The outer face of a small robot's wheel needs a bright centre that also holds the wheel on its hub. Distances count along the axle from the robot's middle. The hub is a hexagon 9.2 mm across flats that ends at 95.2, on a shaft tapped M2.5; round it the wheel's plastic boss ends at 94.6. The wheel's face has a round recess 33.8 mm in diameter, with a narrow supporting rim at 95.6, and the tyre's side lies at 98. The screw's head is 5 mm across. It is used indoors and touched by hand; 40,000 a year.

Bright and light points to plated ABS, moulded with a straight pull. A ring of 33 mm leaves 0.4 mm all round in the recess and ends flush with the tyre at 98. Six spokes, 1.5 mm wide and 1.2 thick, join it to the centre.

The centre does the holding. Its hexagonal sleeve reaches down to the wheel's boss at 94.6, and a socket 9.4 mm across flats slips over the end of the hub. The M2.5 screw passes through a 2.8 mm hole in 2.1 mm of solid plastic and presses it on the end of the hub. The socket is 0.6 mm deep, just as far as the hub stands out of the boss, so the sleeve meets the boss but does not surely squeeze it: the wheel cannot creep off, though tolerances may leave it a tenth or so of play. The outer hexagon steps down to about 9.3 mm under the screw's head.

The part in CadQuery (millimetres):

```python
"""Hub trim."""

import math
import cadquery as cq

DRAFT = 0.6
TYRE_W = 35
TRACK = 161
TYRE_OUT = (TRACK + TYRE_W) / 2
TRIM_D = 33
TRIM_IN = 95.6
TRIM_OUT = 97.3
TRIM_AF = 9.8
SPOKES = 6
HUB_OUT = 95.2
HUB_AF = 9.2
RIM_BOSS_OUT = 94.6


def hexagon(across_flats, z, up=1):
    plane = cq.Plane(origin=(0, 0, z), xDir=(1, 0, 0), normal=(0, 0, up))
    return cq.Workplane(plane).polygon(6, across_flats / math.cos(math.pi / 6))


def make_hub_trim():
    r = TRIM_D / 2
    trim = (
        cq.Workplane("XZ")
        .polyline([
            (r - 1.9, TRIM_IN),
            (r, TRIM_IN),
            (r - 0.1, TYRE_OUT - 0.4),
            (r - 0.5, TYRE_OUT),
            (r - 1.4, TYRE_OUT),
            (r - 1.8, TYRE_OUT - 0.4),
        ])
        .close()
        .revolve(360, (0, 0, 0), (0, 1, 0))
    )

    spoke = cq.Workplane("XY", origin=(0, 0, TRIM_IN)).rect(TRIM_D - 2, 1.5).extrude(1.2, taper=6)
    for angle in range(0, 180, 360 // SPOKES):
        trim = trim.union(spoke.rotate((0, 0, 0), (0, 0, 1), angle))

    trim = (
        trim
        .union(hexagon(HUB_AF + 2.3, TRIM_IN, up=-1).extrude(TRIM_IN - RIM_BOSS_OUT, taper=1))
        .union(hexagon(HUB_AF + 2.3, TRIM_IN).extrude(HUB_OUT + 1 - TRIM_IN, taper=8))
        .union(hexagon(TRIM_AF, TRIM_IN).extrude(TRIM_OUT - TRIM_IN, taper=8))
        .cut(hexagon(HUB_AF + 0.2, RIM_BOSS_OUT).extrude(HUB_OUT - RIM_BOSS_OUT, taper=DRAFT))
    )
    bore = cq.Workplane("XY", origin=(0, 0, HUB_OUT)).circle(2.8 / 2).extrude(TRIM_OUT - HUB_OUT)
    return trim.cut(bore)


result = make_hub_trim()
```
